This part joins a lift column to four guide blocks, on which it shifts 183 mm; 80 a year. From the front blocks' centre line and the middle between the rails, the blocks sit 53.5 mm to each side at 0 and 262 back, each with M4 threads at ±22.5 × ±10; the column's flat foot begins 200 back, with M6 screws 30 to each side at 214 and 238, a drive plate is held by M5 screws 60 left at -18 and 20, and a cable arm by M4 screws 72 right at 140 and 160. Shock absorbers of 14 mm meet it in the middle, at 5 and 286 back, 4 above the blocks' tops, from holders 46 wide that end 16 short of those faces; table and magazines, about 200 N, hang in front of the column, roughly over the front blocks.

Blocks, column, drive and stops all refer to one another here, so they share one plate, milled from 6061 to 170 × 320 × 12 mm.

The weight in front of the column bends the plate between the column's face and the front blocks: 200 N × 200 mm / (170 × 12² / 6) = 10 MPa. The 12 mm also give the column's M6 screws two diameters of thread.

The column's foot covers some of the guide blocks' screws, so all sixteen heads are sunk 4.5 mm, half a millimetre below the face.

To reach the front blocks' screws the plate must extend past the front stop face. A slot 50 wide and 33 deep therefore lets the absorber's holder in, with 2 mm on each side, and its end is the stop face. At the rear only the absorber enters, so a notch 24 wide and 6 deep is enough.

CAD program (build123d, mm):

```python
"""Saddle. The origin is the middle of the plate's front edge, on its top face, 28 in front of the front blocks' centre line.
SADDLE_Y (the plate fully back) and STOP_YS count from the front edge of the base under the rails."""

from build123d import *

UP = (0, 0, 1)
DOWN = (0, 0, -1)


def both(half, middle=0):
    return (middle - half, middle + half)


def grid(us, vs):
    return [(u, v) for u in us for v in vs]


def around(centres, pattern):
    return [(u + du, v + dv) for u, v in centres for du, dv in pattern]


CLEARANCE = {3: 3.4, 4: 4.5, 5: 5.5, 6: 6.6, 8: 9, 10: 11}
CAP_HEAD = {3: 5.5, 4: 7, 5: 8.5, 6: 10, 8: 13, 10: 16}
SUNK = {m: m + 0.5 for m in CAP_HEAD}
WIDE_BLOCK_HOLES = grid(both(22.5), both(10))
SHIFT_STROKE = 183
SLIDE_RAIL_X = 53.5
STOP_YS = (38, 552)
ABSORBER_REACH = 25
SADDLE_Y, SADDLE_W, SADDLE_L, SADDLE_T = 213, 170, 320, 12
SADDLE_BLOCKS = grid(both(SLIDE_RAIL_X), (28, 290))
DRIVE_LUG_SCREWS = grid([-60], (10, 48))
CHAIN_ARM_Y = 178
CHAIN_ARM_SCREWS = grid([72], both(10, CHAIN_ARM_Y))
COLUMN_Y = 228
FOOT_SCREWS = grid(both(30), (14, 38))


def plane_at(way, level):
    return Plane.YZ.offset(level) if way[0] else Plane.XZ.offset(-level) if way[1] else Plane.XY.offset(level)


def pad(way, level, outline, length, mode=Mode.ADD):
    """Extrudes a polygon; a third number at a corner is its radius."""
    with BuildSketch(plane_at(way, level)) as sketch:
        Polygon(*[corner[:2] for corner in outline], align=None)
        for u, v, radius in [corner for corner in outline if len(corner) > 2 and corner[2]]:
            fillet(sketch.vertices().sort_by_distance((u, v, 0))[0], radius)
    extrude(sketch.sketch, amount=length, dir=way, mode=mode)


def block(xs, ys, zs, radius=0, way=UP, mode=Mode.ADD):
    """Extrudes a rectangle between limits; radius rounds the edges that run along way, which points up, back or right."""
    us, vs, span = (ys, zs, xs) if way[0] else (xs, zs, ys) if way[1] else (xs, ys, zs)
    pad(way, min(span), [(us[i], vs[j], radius) for i, j in ((0, 0), (1, 0), (1, 1), (0, 1))], abs(span[1] - span[0]), mode)


def pocket(xs, ys, zs, radius=0, way=UP):
    block(xs, ys, zs, radius, way, Mode.SUBTRACT)


def boss(way, level, points, d, length, mode=Mode.ADD):
    with BuildSketch(plane_at(way, level)) as sketch:
        with Locations(*points):
            Circle(d / 2)
    extrude(sketch.sketch, amount=length, dir=way, mode=mode)


def drill(way, level, points, d, depth):
    boss(way, level, points, d, depth, Mode.SUBTRACT)


def counterbore(way, level, points, m, through, sunk=None):
    drill(way, level, points, CLEARANCE[m], through)
    drill(way, level, points, CAP_HEAD[m] + 1, sunk or SUNK[m])


with BuildPart() as part:
    block(both(SADDLE_W / 2), (0, SADDLE_L), (-SADDLE_T, 0), 3)
    pocket(both(25), (-10, STOP_YS[0] + ABSORBER_REACH + SHIFT_STROKE - SADDLE_Y), (-SADDLE_T, 0), 5.5)
    pocket(both(12), (STOP_YS[1] - ABSORBER_REACH - SADDLE_Y, SADDLE_L + 10), (-SADDLE_T, 0), 5.5)
    counterbore(DOWN, 0, around(SADDLE_BLOCKS, WIDE_BLOCK_HOLES), 4, SADDLE_T)
    drill(DOWN, 0, around([(0, COLUMN_Y)], FOOT_SCREWS), 6, SADDLE_T)
    drill(DOWN, 0, DRIVE_LUG_SCREWS, 5, SADDLE_T)
    drill(DOWN, 0, CHAIN_ARM_SCREWS, 4, SADDLE_T)

result = part.part
```
